We need the block that holds a hub motor's fixed shaft and slides up and down with the wheel, in a 55 kg indoor robot. 600 a year.

Datum is the motor's axis.
- The shaft is 16 mm, with a flat 7 above the axis. The flat is 28.4 long and centred 47 inboard of the wheel's middle.
- A cap, 40 x 28, presses on the flat with four M6 screws at ±14 fore and aft and ±7 along the shaft. They reach 13 below the cap.
- Two upright 12 mm rods stand 36 ahead of and behind the axis. Their PTFE-lined bushes are 14 outside and 15 long.
- A 24 mm spring round each rod presses down on the block.
- Rubber stops have their faces 33.5 below and 35.5 above the axis. Travel is 12 each way.
- Neighbours leave 100 fore and aft.

The tyre pushes up with 195 N; motor torque peaks at 15 N m.

The wheel's force acts 47 mm outside the rods, so this block is mainly a holder for bushes set far apart. The stops and the travel leave 45 mm of height. I use all of it and press a bush into each end of both bores, with centres 30 apart. The wheel's load puts 195 x 47 / 30 / 2 = 153 N on a bush, and the motor's torque 15,000 / 30 / 2 = 250 N across it: under 2 MPa on 12 x 15.

I mill it from 6061 aluminium bar, 28 x 96 x 45, with the shaft's bed and both 14 mm bores cut in one set-up, so that wheel and guides stay square. The shaft drops into a round-bottomed bed from above. The notch over it is 48 wide, which takes the 40 mm cap and leaves a 24 mm land at each end, just the spring's diameter. Its floor lies 6 above the axis, 1 below the flat, so the cap squeezes the shaft and never bottoms. The M6 holes are 16 deep and take 12 of thread. Bore mouths have a 0.5 chamfer to lead the bushes in.

The model, in FreeCAD:

```python
"""Wheel carrier."""

import FreeCAD as App
import Part
from FreeCAD import Vector

SIDES = (1, -1)  # the two ways from the middle, along the shaft or fore and aft
LEAD_IN = 0.5
M6_DEPTH = 16  # of all blind M6 holes


def four(x, y, about=(0, 0)):
    return [(about[0] + i * x, about[1] + j * y) for j in (-1, 1) for i in SIDES]


WHEEL_D = 165
AXLE_Z = WHEEL_D / 2
SHAFT_D = 16
SHAFT_FLAT = 7
TRAVEL = 12
GUIDE_Y = 36
BLOCK_W = 28
BLOCK_L = 96
BLOCK_T = 12
CRADLE_Z = 34
BUFFER_T = 3
CARRIER_Z, CARRIER_H = CRADLE_Z + BLOCK_T + BUFFER_T + TRAVEL, 45
CLAMP_GAP = 1
NOTCH_L = 48
NOTCH_R = 3
CLAMP_SCREWS = four(7, 14)
BUSH_D = 14


def lead_in(shape, d):
    """Chamfers the mouths of the bores of that diameter."""
    rims = [
        e for e in shape.Edges
        if isinstance(e.Curve, Part.Circle) and e.isClosed() and abs(e.Curve.Radius - d / 2) < 0.001
    ]
    return shape.makeChamfer(LEAD_IN, rims)


floor, foot = SHAFT_FLAT - CLAMP_GAP, CARRIER_Z - AXLE_Z
top = foot + CARRIER_H
x0 = -BLOCK_W / 2
r = SHAFT_D / 2

outline = Part.makePolygon([Vector(x0, y, z) for y, z in [
    (r, 0),
    (r, floor),
    (NOTCH_L / 2, floor),
    (NOTCH_L / 2, top),
    (BLOCK_L / 2, top),
    (BLOCK_L / 2, foot),
    (-BLOCK_L / 2, foot),
    (-BLOCK_L / 2, top),
    (-NOTCH_L / 2, top),
    (-NOTCH_L / 2, floor),
    (-r, floor),
    (-r, 0),
]])
seat = Part.Arc(Vector(x0, -r, 0), Vector(x0, 0, -r), Vector(x0, r, 0)).toShape()
carrier = Part.Face(Part.Wire(outline.Edges + [seat])).extrude(Vector(BLOCK_W, 0, 0))

notch_corners = [
    e for e in carrier.Edges
    if abs(e.CenterOfMass.x) < 0.001
    and abs(abs(e.CenterOfMass.y) - NOTCH_L / 2) < 0.001
    and abs(e.CenterOfMass.z - floor) < 0.001
]
carrier = carrier.makeFillet(NOTCH_R, notch_corners)

for side in SIDES:
    carrier = carrier.cut(Part.makeCylinder(BUSH_D / 2, CARRIER_H + 2, Vector(0, side * GUIDE_Y, foot - 1)))
carrier = lead_in(carrier, BUSH_D)
for x, y in CLAMP_SCREWS:
    carrier = carrier.cut(Part.makeCylinder(6 / 2, M6_DEPTH, Vector(x, y, floor), Vector(0, 0, -1)))

result = carrier
Part.show(result)
```
